This gear case forms an arm joint and ends the arm's tube. Datum: output axis, z = 0 in the worm's plane. The output shaft has a 32 mm bearing at z 10 to 17, a 28 mm seal to z 21 and a turning flange from z 23. A 57.5 mm worm wheel, 10 mm wide, sits at z = 0. It enters with its clutch from the side that a cap closes at z -27, with a 58.45 mm spigot and three radial M3 screws at z -22.5. The cap also holds the shaft's tail bearing, and its 1.5 mm O-ring lies at z -15.9. A cable guide screws on at z 18, on a 54 mm circle. The worm crosses 36 mm from the axis. Its 22 mm bearings lie 17 to 24 mm either way; towards the tube an M24 x 1 ring ends at 32 mm, where the tube (35 mm, bored 32.4 for 28.5 mm) begins; a 26 mm motor mount lies at 33 to 58 mm. Six M3 screws go through the tube at 50 mm, 60° apart and one of them towards the output axis; every second one also pins the mount. The oil plug is M6 x 0.75, with a 10 mm head. The clutch slips at 36 N m. Oil inside, rain outside; 60 yearly.

The mesh depends on the 36 mm between the two axes, so the worm's bearings and the output shaft's main bearing get their seats in one piece, milled and bored from 6061. The shaft's tail bearing sits in the cap, which the wheel's room centres with 0.05 mm of play. Bolting two cases together would add a joint to seal and align.

The wheel's room is 58.5 mm wide in a 64 mm drum, which leaves a 2.75 mm wall. A block 36 mm wide crosses it for the worm. At 36 N m the worm pushes with 36 / 0.027 = 1,330 N, either way. Beyond the far bearing the bore steps from 22 to 18 mm, and that lip takes the thrust; the threaded ring takes it on the other side. The 18 mm opening also lets a tool back the far bearing while the worm is pressed in, and a rubber cap then shuts it.

A spigot 26 mm long fits the tube. Its wall is 3.2 mm, enough for six M3 threads. A spot face on the drum seats the oil plug's seal.

The cap's O-ring slides past the three screw holes at z -22.5. The bore squeezes it by 0.3 mm, so it can spring out that far into each hole, and a sharp inner edge could cut it. These edges are therefore rounded by 0.3 mm.

The model, in FreeCAD:

```python
"""Worm housing."""

import math
import FreeCAD as App
import Part
from FreeCAD import Vector

FIT = 0.05  # comes off a shaft or spigot that slides in
PRESS = 0.02  # a seat is so much smaller than the outer ring or dowel in it
LEAD = 0.5  # lead-in chamfer
PITCH = {2: 0.4, 2.5: 0.45, 3: 0.5, 4: 0.7, 5: 0.8, 6: 0.75, 10: 1, 12: 1, 16: 1, 24: 1}
CLEAR = {2: 2.4, 2.5: 2.9, 3: 3.4, 4: 4.5, 5: 5.5}
SUNK_HEAD = 2.24  # ISO 10642 head, in diameters
B6804 = (20, 32, 7)
B708 = (8, 22, 7)
MODULE = 1.5
WHEEL_W = 10
FRICTION_T = 0.5
CLUTCH_T = 2.5
STACK = WHEEL_W / 2 + FRICTION_T + CLUTCH_T
TUBE_D = 35
TUBE_SEAT = 32.4
SPIGOT_L = 26
JOINT_D, JOINT_BORE, JOINT_Z, BLOCK = 64, 58.5, (-27, 18), 18
WORM_D = 18
WORM_SEAT = 17
WHEEL_TEETH = 36
WORM_GAP = (WORM_D + MODULE * WHEEL_TEETH) / 2
WORM_END = WORM_SEAT + B708[2]
MOUNT_D = 26
BLOCK_END = JOINT_D / 2
MOUNT_END = BLOCK_END + SPIGOT_L
MOUNT_SCREW = 50
RING_THREAD = 24
RING_T = 4
OUT_FLANGE = (23, 28)
OIL_ANGLE = 255
OIL_FACE = (11, 0.5)
FLIP = App.Placement(Vector(0, 0, 0), App.Rotation(Vector(1, 0, 0), 180))


def up(z):
    return App.Placement(Vector(0, 0, z), App.Rotation())


def seats(points, z=0):
    return [App.Placement(Vector(x, y, z), App.Rotation()) for x, y in points]


def circle(count, d, start=0):
    angles = [math.radians(start + 360 * k / count) for k in range(count)]
    return [(d / 2 * math.cos(a), d / 2 * math.sin(a)) for a in angles]


def radial(angles, d, z):
    outward = App.Placement(Vector(d / 2, 0, z), App.Rotation(Vector(0, 1, 0), 90))
    return [App.Placement(Vector(0, 0, 0), App.Rotation(Vector(0, 0, 1), a)) * outward for a in angles]


WORM_AXIS = App.Placement(
    Vector(WORM_GAP, 0, 0),
    App.Rotation(Vector(-1, 0, 0), Vector(0, 0, 1), Vector(0, 1, 0), "ZXY"),
)
CAP_SCREWS = radial((60, 180, 300), JOINT_D, -22.5)
OIL_PLUG = radial((OIL_ANGLE,), JOINT_D - 2 * OIL_FACE[1], 0)
GUIDE_SCREWS = circle(3, 54, 60)
THIRDS = (0, 120, 240)
MOUNT_SEATS = radial(THIRDS, TUBE_D, -MOUNT_SCREW)
NECK_SEATS = radial((60, 180, 300), TUBE_D, -MOUNT_SCREW)


def rod(d, z0, z1):
    return Part.makeCylinder(d / 2, z1 - z0, Vector(0, 0, z0))


def holes(body, places, d, depth, above=0):
    tool = Part.makeCylinder(d / 2, depth + above, Vector(0, 0, -depth))
    for place in places:
        body = body.cut(tool.transformed(place.toMatrix()))
    return body


def tapped(body, places, size, depth):
    """A blind thread; its core hole goes three pitches deeper."""
    body = holes(body, places, size, depth)
    return holes(body, places, round(size - PITCH[size], 2), depth + 3 * PITCH[size])


def mouths(body, places, d, size=LEAD):
    tool = Part.makeCone(d / 2, d / 2 + size, size, Vector(0, 0, -size))
    for place in places:
        body = body.cut(tool.transformed(place.toMatrix()))
    return body


def countersunk(body, places, size, depth):
    body = holes(body, places, CLEAR[size], depth)
    return mouths(body, places, CLEAR[size], (SUNK_HEAD * size - CLEAR[size]) / 2)


def turned(profile):
    """Revolves the corners (d, z) about the z axis."""
    points = [Vector(d / 2, 0, z) for d, z in profile]
    face = Part.Face(Part.makePolygon(points + points[:1]))
    return face.revolve(Vector(0, 0, 0), Vector(0, 0, 1), 360)


def tube_spigot(z0, z1):
    """Goes into the bored end of a 35 x 1.5 tube; z1 is its free end."""
    d = TUBE_SEAT - FIT
    lead = LEAD if z1 < z0 else -LEAD
    return turned([(0, z0), (d, z0), (d, z1 + lead), (d - 2 * LEAD, z1), (0, z1)])


OUT_BEARING = STACK + 2


def worm_seat(body, frame, neck):
    """Bores for the worm, its two 708 bearings, their ring and the motor mount. The radial screws have their thread in this wall, where threadlocker seals them"""
    mouth = frame * up(-MOUNT_END) * FLIP
    body = holes(body, [mouth], MOUNT_D, SPIGOT_L)
    body = tapped(body, [mouth * up(-SPIGOT_L)], RING_THREAD, RING_T + 1.5)
    body = holes(body, [mouth], B708[1], MOUNT_END + WORM_END)
    body = mouths(body, [mouth], MOUNT_D)
    return holes(body, [frame * place for place in MOUNT_SEATS + neck], 3, 6)


housing = rod(JOINT_D, *JOINT_Z)
block = Part.makeBox(WORM_GAP, 2 * BLOCK_END, 2 * BLOCK, Vector(0, -BLOCK_END, -BLOCK))
housing = housing.fuse(block).removeSplitter()
barrel = rod(2 * BLOCK, -BLOCK_END, BLOCK_END).transformed(WORM_AXIS.toMatrix())
housing = housing.fuse(barrel).removeSplitter()
housing = housing.fuse(rod(36, JOINT_Z[1], OUT_FLANGE[0] - 1)).removeSplitter()
spigot = tube_spigot(-BLOCK_END, -MOUNT_END)
housing = housing.fuse(spigot.transformed(WORM_AXIS.toMatrix())).removeSplitter()

# Wheel room, bearing seat and seal seat
seat_d = B6804[1] - PRESS
housing = housing.cut(turned([
    (0, JOINT_Z[0]),
    (JOINT_BORE + 1, JOINT_Z[0]),
    (JOINT_BORE, JOINT_Z[0] + LEAD),
    (JOINT_BORE, OUT_BEARING),
    (seat_d + 2 * LEAD, OUT_BEARING),
    (seat_d, OUT_BEARING + LEAD),
    (seat_d, OUT_BEARING + B6804[2]),
    (28, OUT_BEARING + B6804[2]),
    (28, OUT_FLANGE[0] - 2),
    (23, OUT_FLANGE[0] - 2),
    (23, OUT_FLANGE[0]),
    (0, OUT_FLANGE[0]),
]))
housing = worm_seat(housing, WORM_AXIS, NECK_SEATS)
housing = holes(housing, [WORM_AXIS * up(BLOCK_END)], 18, 9)
housing = holes(housing, [WORM_AXIS * up(BLOCK_END)], 22, 4)
housing = countersunk(housing, CAP_SCREWS, 3, 4).removeSplitter()

# The cap's O-ring slides past these holes, so their edges in the bore are rounded
inner = [
    edge for edge in housing.Edges
    if abs(edge.CenterOfMass.z + 22.5) < 2
    and abs(math.hypot(edge.CenterOfMass.x, edge.CenterOfMass.y) - JOINT_BORE / 2) < 0.1
]
housing = housing.makeFillet(0.3, inner)
housing = holes(housing, OIL_PLUG, OIL_FACE[0], 0, 1)
housing = holes(housing, OIL_PLUG, 6, 4)
housing = tapped(housing, seats(GUIDE_SCREWS, JOINT_Z[1]), 3, 5)

result = housing.removeSplitter()
Part.show(result)
```
